Each cylinder bore of an air slide needs a closure at its rear end. Depths count inward from the retaining ring's inner face.

- The bore is 26 mm wide down to 2.75 mm, then narrows at 30 degrees a side to 25 mm.
- A DIN 472 ring, 26 × 1.2, holds the closure against the air.
- Seal: an O-ring, 22.5 × 1.5 mm, which must seat within the first 9 mm.
- An air hole opens at 10.5 mm; keep it clear.
- Pressure is up to 0.7 MPa, or 344 N outward, with a 1.05 MPa proof test.
- Filtered air, greased bore, indoor use.
- 3,000 a year, with some money for tooling.

Air always pushes this piece onto its ring, so it needs no thread and little strength. Moulded acetal does the job. It is a cup, 10 mm long and open to the outside, which keeps the section even and leaves a broad rim for the ring to hold.

The 3 mm floor carries the pressure. As a simply supported disc of 9.25 mm radius, it sees about 1.24 × 0.7 × (9.25/3)² = 8 MPa, and 12 MPa at proof. Acetal yields at several times that.

A 25.8 mm flange fits the wide mouth and a 24.8 mm barrel the bore. The O-ring groove is centred 7 mm in. It is turned after moulding, because a parting line across its floor would leak.

The model, in CadQuery:

```python
"""Head cap."""

import math
import cadquery as cq

BORE_D = 25
LEAD = 0.5  # lead-in chamfers
SEAL_RAMP = 30  # degrees a side, where the bore narrows and the O-ring enters it
MOUTH_D = 26
FLANGE_L = 2.5
RAMP_L = (MOUTH_D - BORE_D) / 2 / math.tan(math.radians(SEAL_RAMP))
ORING_BORE = 22.5
ORING_GROOVE_W = 2
CAP_L = 10
CAP_ORING = 7
CAP_CORE_D = 19
CAP_FLOOR = 3
CAP_PLAY = 0.2


def turned(*profile):
    """The solid of a profile of (radius, z) about the z axis."""
    return cq.Workplane("XZ").polyline(profile).close().revolve(360, (0, 0, 0), (0, 1, 0))


def groove(d, z0, z1):
    """The ring to cut away to turn a part down to d between two heights."""
    return cq.Workplane("XY", origin=(0, 0, z0)).circle(MOUTH_D).circle(d / 2).extrude(z1 - z0)


grooved = True

barrel, flange, lean = (BORE_D - CAP_PLAY) / 2, (MOUTH_D - CAP_PLAY) / 2, 0.06
cap = turned((0, 0), (flange, 0), (flange - lean / 2, FLANGE_L), (barrel, FLANGE_L + RAMP_L), (barrel - lean, CAP_L - LEAD),
             (barrel - LEAD, CAP_L), (0, CAP_L))
if grooved:
    cap = cap.cut(groove(ORING_BORE, CAP_ORING - ORING_GROOVE_W / 2, CAP_ORING + ORING_GROOVE_W / 2))

core = (
    turned((0, 0), (CAP_CORE_D / 2, 0), (CAP_CORE_D / 2 - 0.25, CAP_L - CAP_FLOOR), (0, CAP_L - CAP_FLOOR))
    .edges(">Z")
    .fillet(1.5)
)

result = cap.cut(core)
```
